- Where the end turns of two phases lie side by side, up to 700 V stands between them: the full DC link of the drive that feeds this 400 V motor. This part keeps them apart.
- Each end turn is 8 mm high. Its outer face is an arc of 30.4 mm radius.
- The next phase's turn lies outside it over about 21 mm of that arc, with a gap of 0.3 to 0.7 mm.
- There are nine such places at each end of the stator.
- Twine ties the turns together afterwards, and resin soaks everything.
- Thermistors trip at 145 °C.
- Number needed: 90,000 a year.

A gap that narrows to about 0.3 mm asks for a film, not a moulding. I take PET 0.2 mm thick, cut as a plain rectangle on a steel-rule die and curved to the 30.4 mm face, so it lies against the turn without springing away before it is tied.

It is 12 mm high for a turn of 8 mm, so it stands 2 mm proud above and below. Along the arc it measures 27 mm for an overlap of 21 mm, which leaves at least 2 mm at each end. A wire that strays from its bundle still meets film. Twine and resin hold it, so it needs no holes or tabs, and one shape serves all 18 places.

PET's usual limit of about 130 °C lies below the trip temperature, so ageing near the trip remains to be tested.

The part in build123d (millimetres):

```python
"""Phase separator. Lies between the end turns of two phases over all their overlap, and stands proud of them all round."""

import math
from functools import cache
from build123d import *

FILM_T = 0.2
SHEET_T = 0.5
SHEETS = 152
STACK_L = SHEET_T * SHEETS
TURN_W = 4.2
TURN_FOOT = STACK_L / 2 + 8.5
TURN_TOP = STACK_L / 2 + 16.5
TURN_ARC = [(33.5, -5), (29.4, 30), (24.9, 67)]  # an end turn winds inward under the next: radius, angle
SEPARATOR_SPAN = (25, 77)
SEPARATOR_PROUD = 2
SEPARATOR_H = TURN_TOP - TURN_FOOT + 2 * SEPARATOR_PROUD


def polar(r, angle):
    return r * math.cos(math.radians(angle)), r * math.sin(math.radians(angle))


def outline(corners, plane=Plane.XY):
    """A sketch through corners (x, y) or (x, y, radius)."""
    area = sum(a[0] * b[1] - a[1] * b[0] for a, b in zip(corners, corners[1:] + corners[:1]))
    with BuildSketch(plane) as sketch:
        Polygon(*[c[:2] for c in corners[::1 if area > 0 else -1]], align=None)
        for x, y, radius in (c for c in corners if len(c) == 3):
            fillet(sketch.vertices().sort_by_distance((x, y, 0))[0], radius)
    return sketch.sketch


def profile(corners):
    """A half section (radius, z) to revolve about z."""
    return outline(corners, Plane.XZ)


def ring_profile(bore, d, z0, z1, edge=0):
    a, b = bore / 2, d / 2
    if not edge:
        return profile([(a, z0), (b, z0), (b, z1), (a, z1)])
    return profile([(a, z0 + edge), (a + edge, z0), (b - edge, z0), (b, z0 + edge), (b, z1 - edge), (b - edge, z1), (a + edge, z1), (a, z1 - edge)])


@cache
def turn_arc():
    return Edge.make_three_point_arc(*[polar(*p) for p in TURN_ARC])


def on_turn(angle, aside=0):
    """The point of an end turn's middle line at that angle from the coil's first slot, or aside of it, outward."""
    centre, radius, way = turn_arc().arc_center, turn_arc().radius, Vector(*polar(1, angle))
    point = way * (way.dot(centre) + math.sqrt(radius ** 2 - way.cross(centre).length ** 2))
    return point + (point - centre).normalized() * aside


def turn_normal(angle):
    return on_turn(angle, 1) - on_turn(angle)


def separator_arc():
    """The radius of an end turn's outer face, and the directions of the separator's ends from that face's centre."""
    return turn_arc().radius + TURN_W / 2, *(math.degrees(math.atan2(way.Y, way.X)) for way in map(turn_normal, SEPARATOR_SPAN))


radius, first, last = separator_arc()
with BuildPart() as separator:
    revolve(ring_profile(2 * radius, 2 * (radius + FILM_T), -SEPARATOR_H / 2, SEPARATOR_H / 2), revolution_arc=last - first)

result = separator.part
```
